The lower half of a robot car's battery box holds two 18650 cells side by side (65 to 70 long, 18.6 across), a slide switch of 12.7 × 6.35 × 6.6, a fuse and a twin lead's exit. From the centre of its underside, y along the cells, M3 bolts hold it at y = ±18 and a 41 × 87.5 lid meets it at z = 12.5. The lid slides along y: its 8 × 1.2 tongue enters the +y end at z = 19.7, its 2.9 × 1.7 eye needs a peg at the other end at z = 11.2, and ridges with tips at x = ±18.8 must click behind something. Contact plates 0.5 thick, two of 15 wide near the switch and one of 34 opposite, have 1.2 pips; each cell also meets a spring, 13 free, 1.8 solid, 1 N/mm. Contacts arrive soldered and must push in; 3,000 a year.

So many seats in one piece call for a moulding, and ABS is tough enough for pressed-in contacts. The mould parts at the lid's seam. One slide forms the switch end with peg, window and lead notch; another forms the tongue's slot.

I allow 72 mm from pip to spring foot. The springs are then 2 to 7 mm long and press with 6 to 11 N, never solid. Two plates and a pip bring the distance between the end faces to 74.2 mm.

Two cells load each end with up to 22 N. The far wall is 2.5 mm thick up to the seam, thins with its draft to 2.2 mm at the top, and rises to 21.5 mm to hold the tongue. At the other end a 1.8 mm bulkhead is tied to the end wall by a strut, which also carries the peg. The bulkhead's ends are the lugs for the lid, overlapping its ridges by 0.3 mm.

Grooves 0.6 mm wide take the plates. The bolt heads sit in wells in the valley between the cells.

CAD program (CadQuery, mm):

```python
"""Battery tray."""

from math import radians, tan
import cadquery as cq

M3_HOLE = 3.2
BOX_L = 90
BOX_W = 41
BOX_H = 21.5
BOX_SEAM = 12.5
BOX_R = 3
BOX_WALL, BOX_SWITCH_WALL, BOX_SPRING_WALL, BOX_DRAFT, RIB_DRAFT = 1.2, 2.2, 2.6, 0.7, 0.5
RECESS_X, RECESS_DEPTH, RECESS_FLOOR = (-16, 12), 1.2, 8.2
SWITCH_WINDOW_W, LEAD_NOTCH_X, LEAD_NOTCH_W = 7.2, -13, 3.6
CATCH_PEG = (2.6, 1.4)
CATCH_Z = 11.2
SLEEVE_W, SLEEVE_L = 5, 2.4  # behind the catch, it lengthens the eye
TONGUE_W = 8
TONGUE_T = 1.2
LID_PLAY, LID_LEAD = 0.15, 0.4  # round peg and tongue, and their chamfer
CLICK_H, CLICK_BITE, CLICK_CREST, CLICK_RAMPS, LUG_RISE = 0.5, 0.3, 0.2, (35, 25), 1.2  # the lid's detent, with its opening and closing ramp
CELL_D = 18.6
CELL_X = 9.5
CELL_ROOM = 72  # from a pip to the foot of a spring: for standard 18650 cells of 65 to 70, with flat or button tops
BULKHEAD_T, BULKHEAD_TOP, STRUT_T = 1.8, 16.5, 1.6
SILL_H, SILL_T, SILL_GAP, FIT_PLAY = 3, 1, 0.4, 0.2
SIGN_L, SIGN_W, SIGN_Y, MARK_DEPTH = 6, 1.2, 27, 0.2  # plus and minus in the floor
BOX_BOLT_YS, WELL_D, WELL_H = (-18, 18), 6, 2.6
CONTACT_T = 0.5
TERMINAL_W = 15
CONTACT_PIP_H = 1.2
SWITCH_X = 8.2
SWITCH_Z = 10.3
SWITCH_BODY = (12.7, 6.35, 6.6)
BOX_ROOF = BOX_H - BOX_WALL
CELL_Z = BOX_WALL + CELL_D / 2
FAR_WALL_Y = BOX_L / 2 - BOX_SPRING_WALL
BULKHEAD_Y = FAR_WALL_Y - 2 * CONTACT_T - CONTACT_PIP_H - CELL_ROOM  # its face toward the cells
PEG_ROOT = -BOX_L / 2 + SLEEVE_L + 0.1
SWITCH_Y = PEG_ROOT + FIT_PLAY  # its front face
LINK_W = 2 * CELL_X + TERMINAL_W
LUG_TIP = BOX_W / 2 - BOX_WALL - CLICK_H + CLICK_BITE
LUG_LEAN = (BOX_SEAM - BOX_WALL) * tan(radians(RIB_DRAFT))
LUG_YS = (BULKHEAD_Y - BULKHEAD_T + LUG_LEAN, BULKHEAD_Y - LUG_LEAN)  # the bulkhead's faces at the seam
OPENING_SLOPE, CLOSING_SLOPE = (tan(radians(ramp)) for ramp in CLICK_RAMPS)
LUG_RAMP = (LUG_YS[1] - LUG_YS[0] - CLICK_CREST) / (1 / OPENING_SLOPE + 1 / CLOSING_SLOPE)  # height of both ramps


def drafted_box(x, ys, start, height, radius, draft=BOX_DRAFT):
    """x to each side and over ys at z = start; it narrows toward start + height, where its long edges are rounded."""
    box = (
        cq.Workplane("XY", origin=(0, sum(ys) / 2, start))
        .rect(2 * x, ys[1] - ys[0])
        .extrude(height, taper=draft)
    )
    if radius:
        box = box.edges("|Y and >Z" if height > 0 else "|Y and <Z").fillet(radius)
    return box


def nose(width, thickness, length):
    """A peg or tongue from y = 0 to +y, with a lead-in at its tip."""
    return (
        cq.Workplane("XY")
        .box(width, length, thickness, centered=(True, False, True))
        .faces(">Y")
        .edges()
        .chamfer(LID_LEAD)
    )


def cells(radius):
    """Room for both cells, over the length of the box."""
    cell = cq.Workplane("XZ", origin=(CELL_X, 0, CELL_Z)).circle(radius).extrude(BOX_L / 2, both=True)
    return cell.union(cell.translate((-2 * CELL_X, 0, 0)))


near, lean = -BOX_L / 2, (BOX_SEAM - BOX_WALL) * tan(radians(BOX_DRAFT))
inner, (back, front) = BOX_W / 2 - BOX_WALL, LUG_YS
width, depth, height = SWITCH_BODY
peg_w, peg_t = CATCH_PEG
floor = cq.Workplane("XY", origin=(0, 0, BOX_WALL))

# its ends are the lugs behind which the lid's ridges click
right = [
    (LUG_TIP - LUG_RAMP, back),
    (LUG_TIP, back + LUG_RAMP / CLOSING_SLOPE),
    (LUG_TIP, front - LUG_RAMP / OPENING_SLOPE),
    (LUG_TIP - LUG_RAMP, front),
]
lugs = (
    cq.Workplane("XY", origin=(0, 0, BOX_SEAM))
    .polyline(right + [(-x, y) for x, y in right[::-1]])
    .close()
    .extrude(LUG_RISE, taper=RIB_DRAFT)
)
# a strut takes the springs' load to the end wall, and carries the peg
foot, shoulder = PEG_ROOT - BOX_SWITCH_WALL / 2, PEG_ROOT + BOX_WALL + LUG_LEAN
strut = (
    floor.polyline([
        (-peg_w / 2 - 0.2, foot),
        (STRUT_T, foot),
        (STRUT_T, back + 0.5),
        (0, back + 0.5),
        (0, shoulder),
        (-peg_w / 2 - 0.2, shoulder),
    ])
    .close()
    .extrude(BOX_SEAM - BOX_WALL, taper=RIB_DRAFT)
)
bulkhead = (
    drafted_box(inner + 0.3, (BULKHEAD_Y - BULKHEAD_T, BULKHEAD_Y), BOX_WALL, BOX_SEAM - BOX_WALL, 0, RIB_DRAFT)
    .union(drafted_box(LINK_W / 2, LUG_YS, BOX_SEAM, BULKHEAD_TOP - BOX_SEAM, 0, RIB_DRAFT))
    .union(lugs)
    .union(strut)
)

# they hold the contacts by their corners, clear of the cells' ends
sills = (
    cq.Workplane("XY", origin=(0, 0, BOX_WALL))
    .pushPoints([(0, y + way * (CONTACT_T + SILL_T - 0.5) / 2) for y, way in ((BULKHEAD_Y, 1), (FAR_WALL_Y, -1))])
    .box(2 * inner, CONTACT_T + SILL_T + 0.5, SILL_H, centered=(True, True, False))
    .cut(cells(CELL_D / 2 + SILL_GAP))
)

# they saddle the cells and keep them off the bolts' heads
bolts = [(0, y) for y in BOX_BOLT_YS]
wells = (
    cq.Workplane("XY", origin=(0, 0, BOX_WALL))
    .pushPoints(bolts)
    .circle(WELL_D / 2 + BOX_WALL)
    .extrude(WELL_H)
    .cut(cq.Workplane("XY", origin=(0, 0, BOX_WALL)).pushPoints(bolts).circle(WELL_D / 2).extrude(WELL_H))
    .cut(cells(CELL_D / 2 + 0.15))
)

tray = (
    drafted_box(BOX_W / 2, (near, -near), BOX_SEAM, -BOX_SEAM, BOX_R)
    .cut(drafted_box(inner, (near + BOX_SWITCH_WALL, FAR_WALL_Y + lean), BOX_SEAM, BOX_WALL - BOX_SEAM, BOX_R - BOX_WALL))
    # the far wall rises to the lid's top
    .union(drafted_box(BOX_W / 2, (FAR_WALL_Y + lean, -near), BOX_SEAM, BOX_H - BOX_SEAM, BOX_R))
)

# slot for the lid's tongue
tray = tray.cut(
    cq.Workplane("XY", origin=(0, FAR_WALL_Y, BOX_ROOF - TONGUE_T / 2))
    .box(TONGUE_W + 2 * FIT_PLAY, 4 * BOX_SPRING_WALL, TONGUE_T + 2 * LID_PLAY)
)
tray = tray.union(bulkhead).union(sills)

# grooves for the contacts
for x, y, way, length in (
    (-CELL_X, BULKHEAD_Y, 1, TERMINAL_W),
    (CELL_X, BULKHEAD_Y, 1, TERMINAL_W),
    (0, FAR_WALL_Y, -1, LINK_W),
):
    tray = tray.cut(
        cq.Workplane("XY", origin=(x, y + way * (CONTACT_T + FIT_PLAY / 2) / 2, BOX_WALL))
        .box(length + FIT_PLAY, CONTACT_T + FIT_PLAY / 2, SILL_H, centered=(True, True, False))
    )

# pocket for the switch
ledge = SWITCH_Z - height / 2
tray = tray.union(
    drafted_box((width + 2.6) / 2, (near + BOX_WALL, back + 0.5), BOX_WALL, ledge + 2 - BOX_WALL, 0)
    .translate((SWITCH_X, 0, 0))
)
tray = tray.cut(
    cq.Workplane("XY", origin=(SWITCH_X, SWITCH_Y + depth / 2, ledge))
    .box(width + FIT_PLAY, depth + FIT_PLAY, height, centered=(True, True, False))
)
# cored out under the switch and its pins
tray = tray.cut(
    drafted_box((width - 1.6) / 2, (SWITCH_Y, back - 0.2), ledge + 2, BOX_WALL - ledge - 2, 0)
    .translate((SWITCH_X, 0, 0))
)

# recess under the lid's edge
tray = tray.cut(
    drafted_box(
        (RECESS_X[1] - RECESS_X[0]) / 2, (near - RECESS_DEPTH, near + RECESS_DEPTH), BOX_SEAM, RECESS_FLOOR - BOX_SEAM, 0
    ).translate((sum(RECESS_X) / 2, 0, 0))
)
window_foot = SWITCH_WINDOW_W / 2 - (BOX_SEAM - RECESS_FLOOR) / tan(radians(88))
window = (
    cq.Workplane("XZ", origin=(SWITCH_X, near, 0))
    .polyline([
        (-SWITCH_WINDOW_W / 2, BOX_SEAM),
        (-window_foot, RECESS_FLOOR),
        (window_foot, RECESS_FLOOR),
        (SWITCH_WINDOW_W / 2, BOX_SEAM),
    ])
    .close()
    .extrude(near - SWITCH_Y)
)
lead_notch = (
    cq.Workplane("XZ", origin=(LEAD_NOTCH_X, near, BOX_SEAM - LEAD_NOTCH_W / 2 - 0.4))
    .moveTo(-LEAD_NOTCH_W / 2, LEAD_NOTCH_W)
    .lineTo(-LEAD_NOTCH_W / 2, 0)
    .threePointArc((0, -LEAD_NOTCH_W / 2), (LEAD_NOTCH_W / 2, 0))
    .lineTo(LEAD_NOTCH_W / 2, LEAD_NOTCH_W)
    .close()
    .extrude(near - SWITCH_Y)
)
tray = tray.cut(window).cut(lead_notch)

# notch for the catch's sleeve
tray = tray.cut(
    cq.Workplane("XY", origin=(0, PEG_ROOT - BOX_L / 2, RECESS_FLOOR))
    .box(SLEEVE_W + 2 * FIT_PLAY, BOX_L, BOX_SEAM, centered=(True, True, False))
)
tray = tray.union(
    nose(peg_w, peg_t, SLEEVE_L).rotate((0, 0, 0), (0, 0, 1), 180).translate((0, PEG_ROOT, CATCH_Z))
)
tray = tray.union(wells)
tray = tray.cut(
    cq.Workplane("XY", origin=(0, 0, BOX_WALL)).pushPoints(bolts).circle(M3_HOLE / 2).extrude(-BOX_WALL)
)

# which way the cells go in: plus toward a pip, minus toward a spring
minuses = (
    cq.Workplane("XY", origin=(0, 0, BOX_WALL))
    .rarray(2 * CELL_X, 2 * SIGN_Y, 2, 2)
    .rect(SIGN_L, SIGN_W)
    .extrude(-MARK_DEPTH)
)
pluses = (
    cq.Workplane("XY", origin=(0, 0, BOX_WALL))
    .pushPoints([(-CELL_X, -SIGN_Y), (CELL_X, SIGN_Y)])
    .rect(SIGN_W, SIGN_L)
    .extrude(-MARK_DEPTH)
)
tray = tray.cut(minuses.union(pluses))

result = tray
```
